The torch lifter of a cutting carriage needs a back plate, which also holds two rollers that stop the carriage from swinging. Datum: the axis of the gantry's lower tube, 50 square; x from the carriage's middle, y backward, z up.

- Lifter blocks, 72 wide, bear on the plane y -85. M4 screws at x ±30, z 54.5, 238.5 and 283.5.
- Carriage body: front edges at y -80, 124 wide over its sides, from z 245 up.
- Main beam: its front corner reaches y -75 at z 169.
- Steady rollers, 30 in diameter on upright M10 bolts, run on the tube's front and rear faces at y ±40, under 18 mm spacers. One must be adjustable.
- A switch flag on the tube reaches z 31. M8 x 1 switches: one above it at x 22, y 0; one facing forward at x 0, z 222.

In a crash a roller takes 130 N fore and aft. Sixty a year.

One folded plate can do both jobs: an upright for the lifter, and a foot that reaches back over the tube for the rollers. I cut it from 5 mm S235 and fold it once. Between the lifter's plane and the beam's corner there are 10 mm, so 5 mm plate leaves 5 mm of air.

In a crash the upright bends between roller and body. The weakest place is the row of M4 holes just under the weld to the body: 130 x 226 / (64 x 5² / 6) = 110 MPa, about half of yield.

The upright is 72 mm wide, like the lifter blocks, and widens to 124 mm at the top to cover the body's edges. The foot's underside is at z 35, 4 mm over the flag. Its front roller hole is round. The rear one is a slot with 3 mm of travel, so that roller can be set against the tube. M4 and switch threads are tapped straight into the plate.

The part in build123d (millimetres):

```python
"""Spine. The lifter's back plate, its front on y = 0. Its foot reaches over the lower tube and carries the steady rollers.

The foot's underside is on z = 0, so the origin lies at the brief's y -85, z 35.
The constants for places count y from the main beam's axis and z from the floor.
"""

from build123d import *

CLEAR = {3: 3.4, 4: 4.5, 5: 5.5, 6: 6.6, 8: 9, 10: 10.5}
PLATE = 5
ROLLER = (10, 30, 9)
LOWER_TUBE = (50, 50, 2)
SHAFT_Y = 35
SWITCH_D = 8
BODY_WIDTH = 124
BODY_LOW = 948
SPINE_Y, SPINE_WIDTH, SPINE_LOW, SPINE_HIGH, SPINE_TAIL = -50, 72, 738, 1008, 92
STEADY_PLAY, STEADY_SLOT = 0.05, 3
STEADY_Y = [SHAFT_Y - (LOWER_TUBE[0] + ROLLER[1]) / 2, SHAFT_Y + (LOWER_TUBE[0] + ROLLER[1]) / 2 + STEADY_PLAY]
Y_SWITCH_X, Z_SWITCH_Z = 22, 925
LIFT_T = 15
LIFT_SCREWS = 60
FOOT_Z, HEAD_Z, MOUNT_Z = 750, 934, 979
SIDES = (-1, 1)
RIGHT = (1, 0, 0)
BACK = (0, 1, 0)
FRONT = (0, -1, 0)
UP = (0, 0, 1)
ON = (Align.CENTER, Align.CENTER, Align.MIN)
CUT = Mode.SUBTRACT


def at(point, z=UP, x=None):
    """A place: its origin, and the ways in which its z and x point."""
    return Location(Plane(point, x or (BACK if z[0] else RIGHT), z))


def outline(*points):
    """A polygon through (x, y), or (x, y, radius) at a rounded corner."""
    with BuildSketch() as sketch:
        Polygon(*[p[:2] for p in points], align=None)
        for x, y, radius in (p for p in points if len(p) == 3):
            fillet(sketch.vertices().sort_by_distance((x, y, 0))[0], radius)
    return sketch.sketch


def bend_radii(line, t, outer=True):
    """The inner points of a sheet's line, each with its radius; the inside radius is one thickness."""
    lefts = [(b[0] - a[0]) * (c[1] - b[1]) > (b[1] - a[1]) * (c[0] - b[0]) for a, b, c in zip(line, line[1:], line[2:])]
    return [(*point, 2 * t if left == outer else t) for point, left in zip(line[1:], lefts)]


def folded(line, t):
    """Section of a folded sheet: one face follows the line, and the metal lies on its left."""
    normals = [Vector(a[1] - b[1], b[0] - a[0]).normalized() for a, b in zip(line, line[1:])]
    shifts = [(m + n) * (t / (1 + m.dot(n))) for m, n in zip(normals[:1] + normals, normals + normals[-1:])]
    far = [(x + s.X, y + s.Y) for (x, y), s in zip(line, shifts)]
    return outline(line[0], *bend_radii(line, t), line[-1], far[-1], *bend_radii(far, t, False)[::-1], far[0])


SPINE_TAPS = [(s * LIFT_SCREWS / 2, z + LIFT_T / 2 - SPINE_LOW) for z in (FOOT_Z, HEAD_Z, MOUNT_Z) for s in SIDES]

with BuildPart() as part:
    extrude(Plane.YZ * folded([(0, SPINE_HIGH - SPINE_LOW), (0, 0), (SPINE_TAIL - SPINE_Y, 0)], PLATE), SPINE_WIDTH / 2, both=True)
    with Locations((0, PLATE / 2, BODY_LOW - SPINE_LOW)):
        Box(BODY_WIDTH, PLATE, SPINE_HIGH - BODY_LOW, align=ON)
    with Locations((0, STEADY_Y[0] - SPINE_Y)):
        Hole(CLEAR[10] / 2)
    with BuildSketch(), Locations((0, STEADY_Y[1] - SPINE_Y)):
        SlotCenterToCenter(STEADY_SLOT, CLEAR[10], rotation=90)  # the rear roller is set against the tube
    extrude(amount=PLATE, mode=CUT)
    with Locations((Y_SWITCH_X, SHAFT_Y - SPINE_Y), at((0, 0, Z_SWITCH_Z - SPINE_LOW), FRONT)):
        Hole(SWITCH_D / 2)
    with Locations([at((x, 0, z), FRONT) for x, z in SPINE_TAPS]):
        Hole(4 / 2)

result = part.part
```
